Pupils fit and remove two 18650 cells by hand in this holder, which sits on top of a small robot car and must keep them in when the car is knocked or turned over. The cells lie side by side, in series, 65 to 70 mm long and up to 18.8 mm across, about 50 g each. The flat deck below has two 3.4 mm holes, 20 mm apart, one under the middle of each cell. At each cell's plus end the contact takes 0.8 mm; at the minus end a spring and its strip need 2.6 mm when closed. Both leads leave low down at one end, between the cells. The car is used indoors, and 3,000 holders are needed a year.

Clips that flex at every change of cells call for polypropylene, moulded in one piece of 76.5 x 42 x 20 mm. The longest cell with its contacts takes 70 + 0.8 + 2.6 = 73.4 mm, and the end walls stand 73.7 mm apart.

The side walls curve in over the cells as four clips, each 20 mm long at its root. Their lips stand 1.6 mm inside the widest point of an 18.8 mm cell, so it snaps in and doesn't drop out under its own weight. They would be undercuts, but blades through windows in the floor form their undersides, so the long sides need no slides.

Each end wall does need a slide, for the 3.1 mm holes that take the contacts' eyelets and for the leads' notch. Recesses 0.4 mm deep keep the clinched ends nearly flush.

A scooped divider parts the cells and leaves room for fingers. Two countersunk M2.5 screws in the 2 mm floor lie flush under the cells.

Without marks a pupil can easily put a cell in the wrong way round, so the floor has a plus and a minus under each cell, 5 mm across and sunk 0.3 mm, each toward the end where that pole belongs. With no cell in, the springs reach 11.3 mm in from the end walls and would hide a minus there. The marks therefore sit 22 mm from the holder's middle, which leaves them 1 mm clear of the springs.

CAD program (CadQuery, mm):

```python
"""Battery holder."""

import math
import cadquery as cq

DRAFT = 0.7
SLOPE = math.tan(math.radians(DRAFT))
SHUT_OFF = math.tan(math.radians(3.5))  # the lean of faces along which a mould's halves close on each other
SIDES = (-1, 1)
HOLDER_L = 76.5
HOLDER_W = 42
HOLDER_H = 20
HOLDER_FLOOR = 2
HOLDER_END = 1.4
HOLDER_SILL = 13
CELL_Y = 10
CELL_Z = 11.4
EYELET_RECESS = 0.4
LINK_W = 7.5
CLIP_FROM, CLIP_TO, CLIP_Z = 13.5, 33.5, 18.2
MARK_X, MARK_L, MARK_W, MARK_DEEP = 22, 5, 1.2, 0.3  # in sight beside the free springs
HOLDER_INSIDE = HOLDER_L / 2 - HOLDER_END


def clip_undersides():
    """The four windows in the floor, up to the clips that lean over the cells."""
    inner = HOLDER_W / 2 - 1.3
    ends = [(z, (HOLDER_SILL - z) * SHUT_OFF) for z in (-1, CLIP_Z)]
    span = (
        cq.Workplane("XZ")
        .polyline([(CLIP_TO + wider, z) for z, wider in ends] + [(CLIP_FROM - wider, z) for z, wider in ends[::-1]])
        .close()
        .extrude(HOLDER_W, both=True)
    )
    return (
        cq.Workplane("YZ")
        .polyline([
            (inner - 1.9, CLIP_Z),
            (inner - 2.3, CLIP_Z),
            (inner - 2.3 - (CLIP_Z + 1) * SHUT_OFF, -1),
            (inner + 0.05, -1),
            (inner - 0.12, HOLDER_SILL),
        ])
        .threePointArc((inner - 0.65, 15.7), (inner - 1.9, CLIP_Z))
        .close()
        .extrude(HOLDER_L / 2)
        .intersect(span)
        .mirror("XZ", union=True)
        .mirror("YZ", union=True)
    )


def holder_end_cuts():
    """Eyelet holes with their recesses, the slot at the right end and the notch for the leads."""
    eyelets = [(side * CELL_Y, CELL_Z) for side in SIDES]
    cuts = cq.Workplane()
    for end in SIDES:
        cuts = cuts.union(
            cq.Workplane(cq.Plane((end * HOLDER_L / 2, 0, 0), (0, end, 0), (end, 0, 0)))
            .pushPoints(eyelets)
            .circle(3.9)
            .extrude(-EYELET_RECESS)
            .pushPoints(eyelets)
            .circle(1.55)
            .extrude(-(HOLDER_END + 0.1))
            .moveTo(0, CELL_Z if end > 0 else HOLDER_FLOOR + 1.5)
            .rect(*((1.2, 7) if end > 0 else (5, 2.6)))
            .extrude(-(HOLDER_END + 0.2))
        )
    return cuts


half, lean = HOLDER_W / 2, HOLDER_SILL * SLOPE

# floor and side walls, which curve in over the cells
holder = (
    cq.Workplane("YZ")
    .polyline([(0, 0), (half - lean, 0), (half, HOLDER_SILL)])
    .threePointArc((half - 0.7, 16.2), (half - 2.3, 18.9))
    .polyline(
        [
            (half - 3.2, 18.9),
            (half - 3.2, 18),
            (half - 1.5, HOLDER_SILL),
            (half - 1.5 - lean, HOLDER_FLOOR),
            (0, HOLDER_FLOOR),
        ],
        includeCurrent=True,
    )
    .close()
    .extrude(HOLDER_L / 2 - 0.7, both=True)
    .mirror("XZ", union=True)
)
for low, high in ((-CLIP_FROM, CLIP_FROM), (CLIP_TO, HOLDER_L), (-HOLDER_L, -CLIP_TO)):
    holder = holder.cut(
        cq.Workplane("XZ")
        .polyline([
            (low, HOLDER_SILL),
            (high, HOLDER_SILL),
            (high + 0.6, 17),
            (high + 2, 19),
            (low - 2, 19),
            (low - 0.6, 17),
        ])
        .close()
        .extrude(HOLDER_W, both=True)
    )
holder = holder.cut(clip_undersides())

# end walls
edge = [(half - lean, 0), (half, HOLDER_SILL), (half - 0.1, HOLDER_H)]
foot = HOLDER_INSIDE - (CELL_Z - LINK_W / 2) * SLOPE
inside = (
    cq.Workplane("XZ")
    .polyline([(-foot, 0), (foot, 0), (foot + HOLDER_H * SLOPE, HOLDER_H), (-foot - HOLDER_H * SLOPE, HOLDER_H)])
    .close()
    .extrude(HOLDER_W, both=True)
)
ends = (
    cq.Workplane("YZ", origin=(-HOLDER_L / 2, 0, 0))
    .polyline(edge + [(-y, z) for y, z in edge[::-1]])
    .close()
    .extrude(HOLDER_L)
    .edges("|X and >Z")
    .fillet(3.5)
    .faces("<X or >X")
    .edges("not <Z")
    .fillet(0.6)
    .cut(inside)
)

# scooped divider, 2 mm short of both end walls to let link and leads pass
scoop = (
    cq.Workplane("XY")
    .box(60, 4, 30, centered=(True, True, False))
    .edges("|Y")
    .fillet(8)
    .translate((0, 0, HOLDER_SILL - 0.5))
)
divider = (
    cq.Workplane("XY", origin=(0, 0, HOLDER_FLOOR))
    .rect(2 * HOLDER_INSIDE - 4, 1.4)
    .extrude(15.5, taper=DRAFT)
    .cut(scoop)
)

holder = holder.union(ends).union(divider).cut(holder_end_cuts())
holder = (
    holder.copyWorkplane(cq.Workplane("XY", origin=(0, 0, HOLDER_FLOOR)))
    .pushPoints([(0, side * CELL_Y) for side in SIDES])
    .cskHole(2 * 1.35, 2 * 2.8, 90)  # ISO 10642 M2.5
    # a plus and a minus sunk in the floor under each cell
    .pushPoints([(end * MARK_X, side * CELL_Y) for end in SIDES for side in SIDES])
    .rect(MARK_L, MARK_W)
    .cutBlind(-MARK_DEEP)
    .pushPoints([(side * MARK_X, side * CELL_Y) for side in SIDES])  # the second bar, at the plus ends
    .rect(MARK_W, MARK_L)
    .cutBlind(-MARK_DEEP)
)

result = holder
```
